Inside a 1,200 W resistor box, this wall shields the wiring bay from the hot elements and holds one end of their three 8 mm rods, at y = -79, 0 and 79, z = 51 (from the box's centre line and base). The side walls' inner faces are at y = ±125.8, with 4 mm rivets 7 mm from the wall's hot face, on the element side, at z = 28 and 100. The floor's top is at z = 1.2, its 19 mm high rims have inner faces at y = ±124.6, and the cover's underside is at 125.8. It carries a 34 x 66 mm terminal block on two M5 bolts offset 14 x 54 mm, a thermal switch with a 22.5 mm cup and 3.2 mm rivets 40 mm apart, a 22.2 mm snap bushing for the leads and an M6 earth bolt. Other blocks and switches should fit the same part. 1,500 are made yearly.

The partition is both heat shield and mounting board, so I keep it one flat 1.2 mm galvanised sheet with a flange at each side, turret-punched and folded. The flanges turn toward the elements, where the rivets are, and leave the bay clear.

The flanges start at z = 20, above the floor's rims. Below that a narrower foot, 245 mm wide, reaches down between them. Gaps of 0.6 mm to floor and cover let the rivets alone set its place.

Rod holes are 9 mm. The block sits high at y = 41, z = 81. The switch is at y = -98, z = 75, above the level of the rods, where its cup looks through a 25.4 mm hole at the hot side. The bushing is low in the opposite corner, at y = 100, z = 24, so leads can enter well below the rods. The earth bolt is at y = -7, z = 12.

Spare ports and bolt holes suit other blocks and switches. The cost is that open ones pass some warm air.

The part in CadQuery (millimetres):

```python
"""Partition. Its face toward the elements lies on x = 0."""

import cadquery as cq

WIDTH = 254
HEIGHT = 127
T = 1.2
BEND_R = 1.2
IN_Y = WIDTH / 2 - T
IN_Z = HEIGHT - T
CLEAR_D = 5.5
RIVET_HOLE = 4.1
SWITCH_RIVET_HOLE = 3.3
RIVET_X = 95
PARTITION_RIVETS = [(RIVET_X, 28), (RIVET_X, 100)]
ROD_HOLE = 9
ROD_PITCH, ROD_Z = 79, 51
ROD_Y = (-ROD_PITCH, 0, ROD_PITCH)
PARTITION_X, PARTITION_FLANGE, PARTITION_NOTCH_Y, PARTITION_NOTCH_Z = 102, 18, 122.5, 20
PARTITION_GAP = 0.6  # to the floor and to the cover, so that the rivets alone place it
SWITCH_Y = -98
SWITCH_Z = 75
SWITCH_HOLE = 25.4
SWITCH_PITCH = 40
SWITCH_RIVETS = [(SWITCH_Y + s * SWITCH_PITCH / 2, SWITCH_Z) for s in (-1, 1)]
BUSH_Y, BUSH_Z, BUSH_D = 100, 24, 22.2
BLOCK_Y = 41
BLOCK_Z = 81
BLOCK_HOLES = [(-7, 27), (7, -27)]
BLOCK_BOLTS = [(BLOCK_Y + y, BLOCK_Z + z) for y, z in BLOCK_HOLES]
PORT_Y, PORT_Z, PORT_SCREWS = 39, 72, 34  # spare ports and holes suit other switches and blocks
ROW_Y, ROW_Z, COLUMN_Y, COLUMN_Z = (14, 63.5), 86, (-29, 48), (18, 36)
SPARE_BLOCK_Y, PIN_HOLE_Y, PIN_HOLE_Z = -36, 58, 25
EARTH_AT = (-7, 12)
EARTH_HOLE = 6.6
PARTITION_HOLES = {  # by diameter
    SWITCH_HOLE: [(SWITCH_Y, SWITCH_Z), (-PORT_Y, PORT_Z), (PORT_Y, PORT_Z)],
    BUSH_D: [(-BUSH_Y, BUSH_Z), (BUSH_Y, BUSH_Z)],
    ROD_HOLE: [(y, ROD_Z) for y in ROD_Y],
    EARTH_HOLE: [EARTH_AT],
    CLEAR_D: [*BLOCK_BOLTS, *[(SPARE_BLOCK_Y + y, BLOCK_Z + z) for y, z in BLOCK_HOLES],
              *[(y, z) for y in COLUMN_Y for z in COLUMN_Z], *[(s * y, ROW_Z) for s in (-1, 1) for y in ROW_Y],
              *[(i * PORT_Y, PORT_Z + j * PORT_SCREWS / 2) for i in (-1, 1) for j in (-1, 1)]],
    SWITCH_RIVET_HOLE: [*SWITCH_RIVETS, (-PIN_HOLE_Y, PIN_HOLE_Z), (PIN_HOLE_Y, PIN_HOLE_Z)],
}


def block(front, width, r):
    """Block from the flange tips to x = front, with its front upright edges rounded."""
    tips = T - PARTITION_FLANGE
    return (
        cq.Workplane("XY", origin=(tips, 0, PARTITION_NOTCH_Z))
        .box(front - tips, width, IN_Z - PARTITION_GAP - PARTITION_NOTCH_Z, centered=(False, True, False))
        .edges("|Z and >X")
        .fillet(r)
    )


partition = block(T, 2 * IN_Y, BEND_R + T).cut(block(0, 2 * (IN_Y - T), BEND_R))

# the foot reaches down between the bottom's rims
foot = cq.Workplane("XY", origin=(0, 0, T + PARTITION_GAP)).box(
    T, 2 * PARTITION_NOTCH_Y, PARTITION_NOTCH_Z, centered=(False, True, False)
)
partition = partition.union(foot)

for d, places in PARTITION_HOLES.items():
    partition = partition.cut(cq.Workplane("YZ").pushPoints(places).circle(d / 2).extrude(T))

rivet_holes = (
    cq.Workplane("XZ")
    .pushPoints([(x - PARTITION_X, z) for x, z in PARTITION_RIVETS])
    .circle(RIVET_HOLE / 2)
    .extrude(WIDTH / 2, both=True)
)
result = partition.cut(rivet_holes)
```
